- Job: carry a tape reel's housing above a robot's deck, and a tether eye at the deck's edge.
- Datum: the rail's outer end on the deck's upper face; distances run inward.
- Deck below: two M5 screws from underneath, at 13 and 49.
- Reel housing: rests 20 above the deck and bolts against one side, 10 from the centreline, with two M5 at 15 and 37, 10 above the deck.
- Tether eye: one M5 into the outer end, on the centreline, 10 above the deck. It pulls up with 95 N, 13 beyond the end.
- The tape's tunnel slopes down over the inner end. Its underside is at 47 when 20 above the deck, and at 68 at deck level.
- Indoors; 30 a year.

Bolts arrive from below, from one side and from the end, all on centrelines 10 mm from a face. A 20 × 20 mm slotted profile in 6063-T6 meets all of them: slot nuts take the four cross screws, and its core hole is tapped M5, 14 mm deep, at the outer end. There is no cross-drilling.

The inner end is the awkward one. A square cut that cleared the tunnel would leave the rail under 47 mm long and lose the deck screw at 49. So the end is sawn at 45°, close to the tunnel's slope: 45 mm long on top, 65 mm at the deck. That leaves 1.3 to 2 mm under the tunnel and a full slot round the inner nut.

The tether levers the rail about its inner end. If the outer deck screw held alone it would carry 95 × 78 / 52 = 142 N, which is little for an M5.

The model, in CadQuery:

```python
"""Rail. Z runs inward from the outer end, along the section's middle; the deck's upper face is y = 10, and up is -Y."""

from math import cos, radians, sin, tan
import cadquery as cq

PROFILE, SLOT_OPEN, SLOT_LIP, SLOT_WIDE, SLOT_DEEP, PROFILE_CORE, PROFILE_TAP = 20, 6.2, 1.8, 11, 6.1, 4.2, 14  # 20 x 20 profile, slot 6
RAIL_LENGTH = 55
RAIL_BEVEL = 45  # its inner end slopes under the tape


def polar(r, angle):
    return (r * cos(radians(angle)), r * sin(radians(angle)))


def turned(point, angle):
    (c, s), (x, y) = polar(1, angle), point
    return (x * c - y * s, x * s + y * c)


def profile_outline():
    """The corners of the slotted 20 x 20 section."""
    half, lip, floor = PROFILE / 2, PROFILE / 2 - SLOT_LIP, PROFILE / 2 - SLOT_DEEP
    flank = [(floor, floor - 1.1), (SLOT_WIDE / 2 + 1.1, SLOT_WIDE / 2), (lip, SLOT_WIDE / 2), (lip, SLOT_OPEN / 2), (half, SLOT_OPEN / 2), (half, half - 0.8)]
    side = [(x, -y) for x, y in reversed(flank)] + flank
    return [turned(p, a) for a in (0, 90, 180, 270) for p in side]


def profile(length):
    bar = cq.Workplane("XY").polyline(profile_outline()).close().circle(PROFILE_CORE / 2).extrude(length)
    return bar.cut(cq.Workplane("XY").circle(5 / 2).extrude(PROFILE_TAP))


rise = PROFILE * tan(radians(RAIL_BEVEL))
bevel = (
    cq.Workplane("YZ")
    .polyline([
        (-PROFILE, RAIL_LENGTH - rise),
        (PROFILE, RAIL_LENGTH + rise),
        (PROFILE, RAIL_LENGTH + 2 * PROFILE),
        (-PROFILE, RAIL_LENGTH + 2 * PROFILE),
    ])
    .close()
    .extrude(PROFILE, both=True)
)

result = profile(RAIL_LENGTH + PROFILE).cut(bevel)
```
